A drone's flat fuel can hangs on two horizontal posts that pass through it. Distances run outward from the bracket that carries a post.

- The bracket has a flat face with an M8 thread, 15.5 mm deep.
- The can fills 0 to 100 mm and has an 18.6 mm passage for the post, with a polyethylene wall of 3.7 mm round it.
- A plastic retainer lies on the can. Its floor, 8 mm thick, has an 18.8 mm hole, and a washer of 24 x 2 mm with an 8.4 mm hole presses on it.
- The retainer must be pressed 0.5 mm onto the can, however hard the crew tightens it.
- When the crew takes the can off, the post stays on its bracket.
- A full can weighs 8.5 kg. Allow three times its weight on landing, shared by two posts. They stand 160 mm apart, and the weight hangs 27 mm off their middle, so one post takes two thirds.
- Petrol, rain, vibration.

Needed: 200 a year.

On landing the post with the larger share carries 167 N, on average 50 mm out, or 8.3 N m at the bracket. A bare M8 stud would take that badly in bending. The post is therefore 18 mm thick, and its shoulder bears on the bracket. It bears on a ring of 8 to 18 mm, which stays shut all round while the moment is below 2.7 mm times the force on it. That takes 3.1 kN. The squeezed can also pulls on the post: 0.5 mm in 100 puts about 5 MPa into the polyethylene, or 1.3 kN on the 260 mm2 round the passage. The stud therefore needs 4.4 kN. That is 146 MPa in the 6.2 mm relief behind the thread, where 7075-T6 yields at about 500. Tighten the post with 12 N m, which gives 5 kN even at a friction of 0.2.

It is turned from 7075-T6. The body is 107.5 mm long: can plus retainer floor, less 0.5 mm. The washer first draws the retainer in, then seats on the post, so more torque squeezes nothing further.

The outer end has an M8 thread, 16 mm deep. The stud is 14 mm long and is set in high-strength thread retainer, so the outer screw loosens first. A 6 mm cross hole, 70 mm out, takes a bar for tightening the post.

CAD program (build123d, mm):

```python
"""Tank post."""

from build123d import *

PITCH = {3: 0.5, 4: 0.7, 5: 0.8, 6: 1.0, 8: 1.25}
CORE = {3: 2.5, 4: 3.3, 5: 4.2, 6: 5.0, 8: 6.8}
TANK_W = 100
POST_D = 18
POST_STUD = 14
POST_THREAD = 16
TOMMY_D, TOMMY_AT, CAN_SQUEEZE = 6, 70, 0.5
RETAINER_FLOOR = 8
UP = (Align.CENTER, Align.CENTER, Align.MIN)
CUT = Mode.SUBTRACT
X = Vector(1, 0, 0)
Z = Vector(0, 0, 1)


def rod(at, way, d, length, mode=Mode.ADD):
    with Locations(Plane(at, z_dir=way)):
        Cylinder(d / 2, length, align=UP, mode=mode)


def hole(at, way, d, depth):
    rod(at, way, d, depth, CUT)


def tapped(at, way, size, depth):
    """A blind metric thread, drilled three pitches deeper."""
    hole(at, way, size, depth)
    hole(at, way, CORE[size], depth + 3 * PITCH[size])


def outline(points, corner=0, plane=Plane.XY):
    with BuildSketch(plane) as sketch:
        Polygon(*points, align=None)
        if corner:
            fillet(sketch.vertices(), corner)
    return sketch.sketch


def turned(profile, mode=Mode.ADD):
    """Revolves (radius, z) about z."""
    revolve(outline(profile, plane=Plane.XZ), Axis.Z, mode=mode)


POST_L, RELIEF_D, RELIEF_W = TANK_W + RETAINER_FLOOR - CAN_SQUEEZE, 6.2, 2.5
POST_OUTSIDE = [(3, -POST_STUD), (4, 1 - POST_STUD), (4, 0), (POST_D / 2, 0)]

with BuildPart() as part:
    turned([(0, -POST_STUD), *POST_OUTSIDE, (POST_D / 2, POST_L - 1), (POST_D / 2 - 1, POST_L), (0, POST_L)])
    turned([(RELIEF_D / 2, -RELIEF_W), (5, -RELIEF_W), (5, 0), (RELIEF_D / 2, 0)], CUT)
    tapped((0, 0, POST_L), -Z, 8, POST_THREAD)
    hole((-POST_D, 0, TOMMY_AT), X, TOMMY_D, 2 * POST_D)  # for the bar that tightens it

result = part.part
```
